This link joins the shoulder and elbow drives of a collaborative robot arm, whose axes are 429 mm apart.

- Datum: the seat of the shoulder drive's port, on the link's axis. The elbow drive's port faces it, with its seat 293 mm away.
- Each port is a neck with a bore of 106 H7, 8 mm deep from its seat. Sixteen countersunk clearance holes for M3 screws point inward, 3.5 mm from the seat, at 11.25° and every 22.5° from there.
- At 0° each neck has a slot for a 3 mm dowel, centred 5 mm from the seat. Both slots lie on the same side.
- A rubber band, 115 mm outside, covers each neck. Its lip seals on a face 9 mm from the seat.
- Load: up to 250 N m, in bending or in twist, when a brake slips.
- Cables run inside from port to port. Low mass matters, since the shoulder lifts it.
- People touch it; IP54. 1,000 a year.

A round tube suits a load that may bend in any plane or twist. It is 115 mm across at the ends, flush with the bands, and narrows to 90 mm at the waist to save mass. With a 5 mm wall there, the section modulus is 26,900 mm³, and 250 N m gives 9 MPa in bending. The wall is thus set by casting and stiffness, not by strength.

I cast it in A356 over a core, which gives waist, cable way and both ends in one piece. Only the ends are turned.

Each end is a spigot with 0.04 mm of play in its H7 neck. Its 5.5 mm wall gives the sixteen radial M3 screws their thread. In bending, the most loaded screw sees about 2 × 250 / (16 × 0.053) = 590 N. A pressed dowel at 0° clocks each port. The shoulders stand 9 mm from the spigots' ends, where the bands' lips seal.

The part in CadQuery (millimetres):

```python
"""Upper arm."""

import cadquery as cq

UPPER_ARM = 429
R, PORT = 57.5, 68
ARM_WALL, PORT_SCREWS = 5, 16
BAND, BAND_WALL = 9, 1.5
NECK_WALL, SPIGOT_WALL = 3, 5.5
SLIP = 0.04
LEAD_IN = 0.4
PORT_M = 3
PORT_SCREW_Z = 3.5
DOWEL = (3, 8)
DOWEL_Z = 5
PIN_PRESS = 0.02
SPIGOT_R = R - BAND_WALL - NECK_WALL
UPPER_ARM_LENGTH = UPPER_ARM - 2 * PORT
UPPER_ARM_ROWS = ((R, BAND), (54.3, 34), (47.5, 92), (45, UPPER_ARM_LENGTH / 2))


def waist(rows, inset=0):
    """The outline of a waisted arm from end to end."""
    length = 2 * rows[-1][1]
    return [(r - inset, z) for r, z in rows] + [(r - inset, length - z) for r, z in rows[-2::-1]]


def arm_form(rows):
    length, spigot = 2 * rows[-1][1], SPIGOT_R - SLIP / 2
    side = waist(rows)
    return (
        cq.Workplane("XZ")
        .moveTo(0, 0)
        .lineTo(spigot - LEAD_IN, 0)
        .lineTo(spigot, LEAD_IN)
        .lineTo(spigot, BAND)
        .lineTo(*side[0])
        .spline(side[1:], includeCurrent=True)
        .lineTo(spigot, length - BAND)
        .lineTo(spigot, length - LEAD_IN)
        .lineTo(spigot - LEAD_IN, length)
        .lineTo(0, length)
        .close()
        .revolve(360, (0, 0, 0), (0, 1, 0))
    )


def arm_room(rows):
    length, bore = 2 * rows[-1][1], SPIGOT_R - SPIGOT_WALL
    side = waist(((R - 1.5, BAND + 11), *rows[1:]), ARM_WALL)
    return (
        cq.Workplane("XZ")
        .moveTo(0, -5)
        .lineTo(bore, -5)
        .lineTo(bore, BAND + 1)
        .lineTo(*side[0])
        .spline(side[1:], includeCurrent=True)
        .lineTo(bore, length - BAND - 1)
        .lineTo(bore, length + 5)
        .lineTo(0, length + 5)
        .close()
        .revolve(360, (0, 0, 0), (0, 1, 0))
    )


def spigot_holes(diameter, z):
    """Cutters through the spigot wall at angle 0, one for each end."""
    return (
        cq.Workplane("YZ")
        .workplane(offset=SPIGOT_R - SPIGOT_WALL - 1)
        .pushPoints([(0, z), (0, UPPER_ARM_LENGTH - z)])
        .circle(diameter / 2)
        .extrude(SPIGOT_WALL + 1)
    )


part = arm_form(UPPER_ARM_ROWS).cut(arm_room(UPPER_ARM_ROWS))

threads = spigot_holes(PORT_M, PORT_SCREW_Z)
for k in range(PORT_SCREWS):
    part = part.cut(threads.rotate((0, 0, 0), (0, 0, 1), (k + 0.5) * 360 / PORT_SCREWS))

part = part.cut(spigot_holes(DOWEL[0] - PIN_PRESS, DOWEL_Z))

result = part
```
